- Keeps a mains-voltage winding off the earthed stator of a fan motor; 3 mm of creepage is wanted.
- Datum: the stack's mid-plane, z 0, and its axis.
- Stack: 84 mm outside, 35 mm bore, z -20 to +20. Twelve teeth, 5 mm wide; slots from 21.5 to 38.5 mm off the axis, with mouths 3.8 mm wide.
- Coils of 0.5 mm wire are wound round each tooth by a needle that needs a 1.8 mm lane through the mouth.
- Five connecting pins, 1.6 mm thick, stand upright at R40, 262.5° to 322.5° in 15° steps, their knurled feet at z 24. They must stay put while wires are soldered on.
- An earthed tube carries the stack in its bore. The tube's shoulder, up to R19, bears on the stack's upper face and runs on upwards; the plastic must clear it.
- Magnets turn round it at R42.8. Other parts begin at z 33 and z -33.
- The winding may reach 120 °C.
- Number a year: 20,000.

Separate slot papers and end caps would leave seams that shorten the creepage path. PA6 V0 moulded over the finished stack leaves none.

The lining is 0.9 mm thick at mid-height and thins to about 0.7 mm at the stack's ends, through half a degree of draft for the cores. It runs out through the slot mouths, which puts bare iron 3 mm from the nearest turn. A mouth is then still 2 mm wide, enough for the needle.

End plates of 1.5 mm lie on the stack's faces, under the coils. On each tooth an outer cheek 16 mm wide and an inner one 8 mm wide, both rising to z 28.5, keep the coil from sliding off.

Five round posts rise to the same height. Their holes are 1.58 mm wide and 4.5 mm deep, so the pins press in. The plastic stays inside R42, clear of the magnets.

The model, in FreeCAD:

```python
"""Slot insulator. Moulded over the stack without a seam. It lines the slots and their mouths, so that bare iron is 3 from the nearest turn."""

import math
import FreeCAD as App
import Part
from FreeCAD import Vector

SLOTS = 12
STATOR_R = 42
STATOR_BORE = 35
STACK_L = 40
YOKE_R = 21.5
SHOE_R = 38.5
TOOTH_W = 5
SLOT_GAP = 3.8
STATOR_KEY_W = 3
STATOR_KEY_R = 16.7
END_T = 1.5
CHEEK_T = 1.2
CHEEK_H = 8.5
COIL_INSET = 0.9
COIL_EYE, CHEEK_TOP = (TOOTH_W + 2 * COIL_INSET, STACK_L + 2 * END_T), STACK_L / 2 + CHEEK_H
CUTOUT_ANGLE = 270
PIN_STEP = 15
PIN_ANGLES = [CUTOUT_ANGLE + (k - 0.5) * PIN_STEP for k in range(5)]  # two for the thermal cut-out, then the three phases
PIN_R = 40
PIN_D = 1.6
PIN_SUNK = 4.5
PIN_GRIP = 0.02
Z = Vector(0, 0, 1)


def polar(r, angle):
    return Vector(r * math.cos(math.radians(angle)), r * math.sin(math.radians(angle)), 0)


PINS = [polar(PIN_R, a) for a in PIN_ANGLES]


def around(shape):
    return [shape.rotated(Vector(), Z, k * 360 / SLOTS) for k in range(SLOTS)]


def stator_slots(inset=0):
    """Outline of the first slot, between the teeth at 0 and 360 / SLOTS degrees."""
    half = 180 / SLOTS
    inner, outer = YOKE_R + inset, SHOE_R - inset
    side = TOOTH_W / 2 + inset
    next_tooth = App.Rotation(Z, 2 * half)
    corners = [
        Vector(inner, side, 0),
        Vector(outer, side, 0),
        polar(outer / math.cos(math.radians(half)), half),
        next_tooth.multVec(Vector(outer, -side, 0)),
        next_tooth.multVec(Vector(inner, -side, 0)),
        polar(inner / math.cos(math.radians(half)), half),
    ]
    return Part.makePolygon(corners + corners[:1])


def slot_mouths(inset=0):
    """Outline of the first slot's mouth."""
    x1, x2 = SHOE_R - 5, SHOE_R + 5
    y = SLOT_GAP / 2 - inset
    corners = [Vector(x1, -y, 0), Vector(x2, -y, 0), Vector(x2, y, 0), Vector(x1, y, 0)]
    return Part.makePolygon(corners + corners[:1]).rotated(Vector(), Z, 180 / SLOTS)


def make_stator_stack():
    # 80 laminations, drawn as one solid
    base = Vector(0, 0, -STACK_L / 2)
    stack = Part.makeCylinder(STATOR_R, STACK_L, base)
    stack = stack.cut(Part.makeCylinder(STATOR_BORE / 2, STACK_L, base))
    key = Part.makeBox(2, STATOR_KEY_W, STACK_L, Vector(STATOR_KEY_R, -STATOR_KEY_W / 2, -STACK_L / 2))
    stack = stack.fuse(key).removeSplitter()
    for opening in (stator_slots, slot_mouths):
        cutter = Part.Face(opening().translated(base)).extrude(Vector(0, 0, STACK_L))
        stack = stack.cut(around(cutter))
    return stack


slope = math.tan(math.radians(0.5))


def make_cheek(r, width):
    t, w, draft = CHEEK_T / 2, width / 2, slope * CHEEK_H
    cheek = Part.makeWedge(-t, 0, -w, -w + draft, -t + draft, t, CHEEK_H, w, w - draft, t - draft)
    cheek.rotate(Vector(), Vector(1, 0, 0), 90)
    cheek.translate(Vector(r, 0, STACK_L / 2))
    return cheek


skin = Part.makeCone(STATOR_R - 0.1, STATOR_R - 0.3, COIL_EYE[1] / 2)
skin = skin.cut(Part.makeCone(YOKE_R - 2.2, YOKE_R - 2, COIL_EYE[1] / 2))

# cheeks at both ends of each coil
cheeks = around(make_cheek(SHOE_R - COIL_INSET + CHEEK_T / 2 + 0.3, 16))
cheeks += around(make_cheek(YOKE_R + COIL_INSET - CHEEK_T / 2 - 0.3, 8))
skin = skin.fuse(cheeks).removeSplitter()

for opening in (stator_slots, slot_mouths):
    top = opening(COIL_INSET - slope * CHEEK_TOP).translated(Vector(0, 0, CHEEK_TOP))
    cutter = Part.makeLoft([opening(COIL_INSET), top], True, True)
    skin = skin.cut(around(cutter))
skin = skin.fuse(skin.mirror(Vector(), Z)).removeSplitter()

posts = [Part.makeCone(1.95, 1.85, CHEEK_H, at + Vector(0, 0, CHEEK_TOP - CHEEK_H)) for at in PINS]
holes = [Part.makeCylinder((PIN_D - PIN_GRIP) / 2, PIN_SUNK, at + Vector(0, 0, CHEEK_TOP - PIN_SUNK)) for at in PINS]
skin = skin.fuse(posts).removeSplitter()
skin = skin.cut(holes)
skin = skin.cut(make_stator_stack())

result = skin.removeSplitter()
Part.show(result)
```
